A mulcher's rotor runs in a spherical roller bearing beside its belt pulley. This cover closes the housing on the pulley's side, holds the bearing in place and carries a shaft seal. Distances are from the housing's end face, outward.

- Housing: 122 mm across, 90 mm bore, six M6 threads on a 106 mm circle
- Bearing: its outer ring, 90 mm in diameter, lies 2 mm inside the face and must not move outward
- Seal: 60 x 80 x 8 mm, on a 60 mm sleeve that turns at 2,600 rpm
- Pulley: its hub begins at 14 mm. Its rim begins at 9 mm and is 145 mm across inside
- Thrust: 1.9 kN, the 240 kg rotor on a 55 degree side slope
- Belt dust and fine chips all round
- 60 a year

Two diameters have to run true to each other, the seal's bore and the register in the housing, so the cover is turned, from C45.

An 89.9 mm spigot enters the housing by 2 mm and ends on the bearing's outer ring. Its 80 mm bore takes the seal and leaves a wall of 5 mm. With the flange, the bore is 10 mm long, so the whole 8 mm seal sits inside it.

The flange matches the housing's 122 mm. It is 8 mm thick, which leaves 1 mm to the plane of the pulley's rim and 6 mm to its hub. Low button heads of 3.3 mm then clear the hub by 2.7 mm. Six 6.6 mm holes on the 106 mm circle leave nearly 5 mm of metal both to the spigot and to the rim.

CAD program (FreeCAD, mm):

```python
"""Seal cover."""

import math
import FreeCAD as App
import Part
from FreeCAD import Vector


def ring_of(count, radius, start=0, centre=(0, 0)):
    return [polar(radius, start + 360 * k / count, centre) for k in range(count)]


def polar(radius, angle, centre=(0, 0)):
    return centre[0] + radius * math.cos(math.radians(angle)), centre[1] + radius * math.sin(math.radians(angle))


CLEAR = {3: 3.4, 4: 4.5, 5: 5.5, 6: 6.6, 8: 9, 10: 11, 12: 13.5, 16: 17.5, 20: 22}
CAP_BOLTS = ring_of(6, 53)
BEARING_FLOAT = 2
HOUSING_R = 61


def holes(shape, d, spots):
    """Holes at (u, v) of the XY plane, through everything."""
    box = shape.BoundBox
    return shape.cut([Part.makeCylinder(d / 2, box.ZLength + 2, Vector(u, v, box.ZMin - 1)) for u, v in spots])


def spun(*profile):
    """A profile of (radius, z) revolved about z."""
    points = [Vector(r, 0, z) for r, z in profile]
    face = Part.Face(Part.makePolygon(points + points[:1]))
    return face.revolve(Vector(0, 0, 0), Vector(0, 0, 1), 360)


def make_seal_cover():
    # holds the located bearing's outer ring
    cover = spun((40, -BEARING_FLOAT), (44.5, -BEARING_FLOAT), (44.95, 0.5 - BEARING_FLOAT), (44.95, 0), (HOUSING_R, 0), (HOUSING_R, 7), (HOUSING_R - 1, 8), (40.5, 8), (40, 7.5))
    return holes(cover, CLEAR[6], CAP_BOLTS)


result = make_seal_cover()
Part.show(result)
```
